Please design the lower end of a small vacuum tank. It closes the tank gas-tight, drains it and helps to hang it on a sheet wall.

The tank is an upright aluminium tube, 100 by 50 mm outside with a 3 mm wall, to be welded all round. Take the tube's axis and its lower end as datum. The wall is 2 mm steel, and its near face stands 28 mm from the axis, parallel to the 100 mm side. It has two 6.6 mm holes, 35 mm either side of the axis and 6 mm below the tube's end. They are reached from the far side of the wall only.

Water collects at the bottom and leaves through a G1/4 plug with an 18 mm collar. Inside is up to 85 kPa of vacuum; tank and fittings weigh about 1.3 kg. Behind the tank there are 30 mm from the axis to the next plate. We need 400 a year.

One flat plate can do all three jobs if it is thick enough to be tapped in its edge. M6 in a 12 mm edge leaves 3 mm of metal on each side, so the plate is 12 mm, laser-cut from 6061, which welds to the tube.

It measures 106 by 56 mm, 3 mm more than the tube all round. That step gives the weld fillet a corner to lie in. It also brings the front edge exactly onto the wall while the tube stays clear of it.

Two M6 holes, 12 mm deep and 70 mm apart, take screws from the wall's far side. The G1/4 drain is in the middle, 35 mm from either tapped hole, so they cannot meet. Vacuum loads the plate with only 94 × 44 × 0.085 = 350 N. All threads are cut before welding, while chips can still be cleared.

The model, in CadQuery:

```python
"""Tank foot; origin on the tube's axis, under the plate, 12 mm below the tube's lower end. The wall is toward -x."""

import math
import cadquery as cq

PORT_D = 13.16
TANK_W = 100
TANK_D = 50
TANK_R = 4
TANK_END_T, TANK_LAND, TANK_BOLTS, TANK_TAP = 12, 3, 70, 12  # the ends stand out, which leaves a corner for their fillets
BOTH = (-1, 1)


def drilled(d, depth, start, core):
    """A tapped blind hole along +x that ends in the drill's point."""
    deep = depth + 3 * (d - core)
    r = core / 2
    return (
        cq.Workplane("XY", origin=start)
        .polyline([
            (0, 0),
            (0, d / 2),
            (depth, d / 2),
            (depth, r),
            (deep, r),
            (deep + r / math.tan(math.radians(59)), 0),
        ])
        .close()
        .revolve(360, (0, 0, 0), (1, 0, 0))
    )


TANK_TAPS = [(-TANK_D / 2 - TANK_LAND, side * TANK_BOLTS / 2, TANK_END_T / 2) for side in BOTH]


def make_tank_cap():
    part = (
        cq.Workplane("XY")
        .box(TANK_D + 2 * TANK_LAND, TANK_W + 2 * TANK_LAND, TANK_END_T, centered=(True, True, False))
        .edges("|Z")
        .fillet(TANK_R)
    )
    for start in TANK_TAPS:
        part = part.cut(drilled(6, TANK_TAP, start, 5))
    return part


end = make_tank_cap()
result = end.faces(">Z").workplane(origin=(0, 0, TANK_END_T)).hole(PORT_D)
```
